A mount is wanted between an electric motor and the wooden firewall in a drone's nacelle. All places are from the motor's axis.

The motor's base has four M3 threads, at 12.5 mm left and right and at 9.5 mm above and below. Its rotating bell is 42 mm across and hides them from the front. The firewall has four M3 nuts on a 24 mm radius, at 45 degrees to the motor's threads, and an opening of 37 mm in the middle, with four slots between the nuts that reach out to 28 mm. The nacelle's bore is 60 mm.

The motor must unscrew from the front. Cooling air and three leads pass beside the mount into the opening. It pulls with 24 N and turns with up to 0.5 N m. We make 4,000 a year.

The motor's own screws can't be reached from the front once it is in the nacelle. So the mount is screwed to the motor first, from behind, and then to the firewall from the front.

That makes it a cross: a 33 mm hub for the motor's four holes, and four arms, 7.2 mm wide, out to the 24 mm radius. There a 5.5 mm screw head clears the 42 mm bell by 0.25 mm, and a key passes alongside. The arms end 27.6 mm out, inside the bore. The gaps between them let air and leads through, and the motor screws' heads stand in the firewall's opening.

A flat plate is enough, so it is laser-cut from 2 mm aluminium 5052 and needs no bending. The pull gives 6 N an arm, or about 9 MPa at its root. All screw holes are 3.4 mm, and the arms run into the hub with 2 mm fillets.

The model, in build123d:

```python
"""Motor cross. Its arms reach out past the bell, so that the motor is unscrewed from the front."""

import math
from build123d import *

M3_CLEAR = 3.4
MOUNT_T, MOUNT_HUB_D, MOUNT_R, MOUNT_ARM_W = 2, 33, 24, 7.2  # the motor's cross
MOUNT_HOLES = [(MOUNT_R * math.cos(math.radians(a)), MOUNT_R * math.sin(math.radians(a))) for a in range(45, 360, 90)]
MOTOR_HOLES = [(-12.5, 0), (12.5, 0), (0, -9.5), (0, 9.5)]  # M3 on the standard 19 x 25 cross

with BuildPart() as cross:
    with BuildSketch() as plate:
        Circle(MOUNT_HUB_D / 2)
        for turn in (45, 135):
            SlotCenterToCenter(2 * MOUNT_R, MOUNT_ARM_W, rotation=turn)
        fillet(plate.vertices().sort_by_distance((0, 0, 0))[:8], 2)
        Circle(4, mode=Mode.SUBTRACT)
        with Locations(*MOTOR_HOLES, *MOUNT_HOLES):
            Circle(M3_CLEAR / 2, mode=Mode.SUBTRACT)
    extrude(amount=MOUNT_T)

result = cross.part
```
